In each pole of a 100 A breaker this conductor links the moving contact's braid to the load terminal. It is also the heater for the overload bimetal: about 6 W at 100 A, hence 0.6 mΩ. Three a breaker, 600,000 a year.

Heights are from the panel, lengths from the breaker's middle toward the load end.

- Terminal: M6 at 57 mm, for a lug with a 6.4 mm hole, on a shelf at height 24. It may warm by 80 K.
- Bimetal: 7 mm wide, brazed at heights 10 to 13 to a face at 41.5 mm.
- Magnet yoke: a steel U, 15 mm wide inside, brazed on behind with its web at 44 mm.
- A return spring of 2.7 mm diameter stands on that web, 5.1 mm to one side at height 16.5, and needs guiding sideways.
- Braid: 8 mm wide, brazed on top from 19.5 to 27.8 mm.
- Fixing: an M3 screw from behind at 34 mm, through a pad at height 5, between ribs 12.5 mm apart.

One strip serves as conductor and heater, which saves a separate heating element. That decides the material. Nickel silver gives 100² × 0.0006 = 6 W; copper, conducting some 17 times better, would give about 0.4 W, too little for the bimetal. The price is a warmer terminal. The strap is made in a progressive die and silver plated.

Its strip is 2.5 mm thick, and 12 mm wide at terminal and foot. The upright leg narrows to 7 mm, the bimetal's width. With 17.5 mm² instead of 30, each millimetre of leg makes 1.7 times the heat, right where the bimetal is brazed on. The wide ends stay cooler and give the lug and braid their area.

Two small ears on one edge of the leg leave a gap of 3.1 mm. The return spring stands between them and cannot slip up or down.

A drawn collar adds 0.8 mm at the screw, so the thread is 3.3 mm long and no nut is needed.

The model, in CadQuery:

```python
"""Load strap."""

import cadquery as cq

LENGTH = 130
SIDES = (-1, 1)
SEAM = 42
CHAMBER_Y = 46.5
POCKET_Y = 48.7
SHELF = 24
TERMINAL_Y = 57
LUG_HOLE = 6.4
PAD = 5
LOAD_SCREW_Y = -34
STRAP_T, STRAP_R, STRAP_W, STRAP_COLLAR, HEATER_W, LEG_Y = 2.5, 2, 12, 0.8, 7, 41.5
FOOT_Y = -19.5
RETURN = (5.1, 16.5)

wide, narrow = STRAP_W / 2, HEATER_W / 2
outer_r = STRAP_R + STRAP_T
back, front = -LEG_Y - STRAP_T, -LEG_Y  # the two faces of the leg

# From the terminal down to the floor
bar = (
    cq.Workplane("YZ")
    .moveTo(-LENGTH / 2, SHELF)
    .lineTo(back - STRAP_R, SHELF)
    .tangentArcPoint((back, SHELF - STRAP_R), relative=False)
    .lineTo(back, PAD + outer_r)
    .tangentArcPoint((back + outer_r, PAD), relative=False)
    .lineTo(FOOT_Y, PAD)
    .lineTo(FOOT_Y, PAD + STRAP_T)
    .lineTo(front + STRAP_R, PAD + STRAP_T)
    .tangentArcPoint((front, PAD + outer_r), relative=False)
    .lineTo(front, SHELF - STRAP_R)
    .tangentArcPoint((front - outer_r, SHELF + STRAP_T), relative=False)
    .lineTo(-LENGTH / 2, SHELF + STRAP_T)
    .close()
    .extrude((STRAP_W + 1) / 2, both=True)
)

# half is its outline from the terminal on
half = [
    (wide, -(LENGTH / 2 - 1)),
    (wide, -POCKET_Y),
    (narrow, -CHAMBER_Y),
    (narrow, -39),
    (wide, -37),
    (wide, FOOT_Y),
]
outline = (
    cq.Workplane("XY")
    .polyline(half + [(-x, y) for x, y in reversed(half)])
    .close()
    .extrude(SEAM)
    .edges("|Z").edges("not (<Y or >Y)").fillet(1)
    .edges("|Z").edges("<Y or >Y").fillet(1.5)
)
bar = bar.intersect(outline)

# a hole for the terminal
bar = bar.cut(cq.Workplane("XY").center(0, -TERMINAL_Y).circle(LUG_HOLE / 2).extrude(SEAM))

# M3 in a drawn collar, for a screw from behind
bar = bar.union(
    cq.Workplane("XY", origin=(0, LOAD_SCREW_Y, PAD + STRAP_T))
    .circle((3 + STRAP_T) / 2)
    .extrude(STRAP_COLLAR)
)
bar = bar.cut(
    cq.Workplane("XY", origin=(0, LOAD_SCREW_Y, PAD))
    .circle(3 / 2)
    .extrude(STRAP_T + STRAP_COLLAR)
)

for side in SIDES:  # two ears seat the armature's spring
    ear = (
        cq.Workplane("XZ", origin=(0, -LEG_Y, 0))
        .center(wide / 2, RETURN[1] + side * 2.8)
        .rect(wide, STRAP_T)
        .extrude(STRAP_T)
        .edges("|Y")
        .fillet(0.6)
    )
    bar = bar.union(ear)

result = bar
```
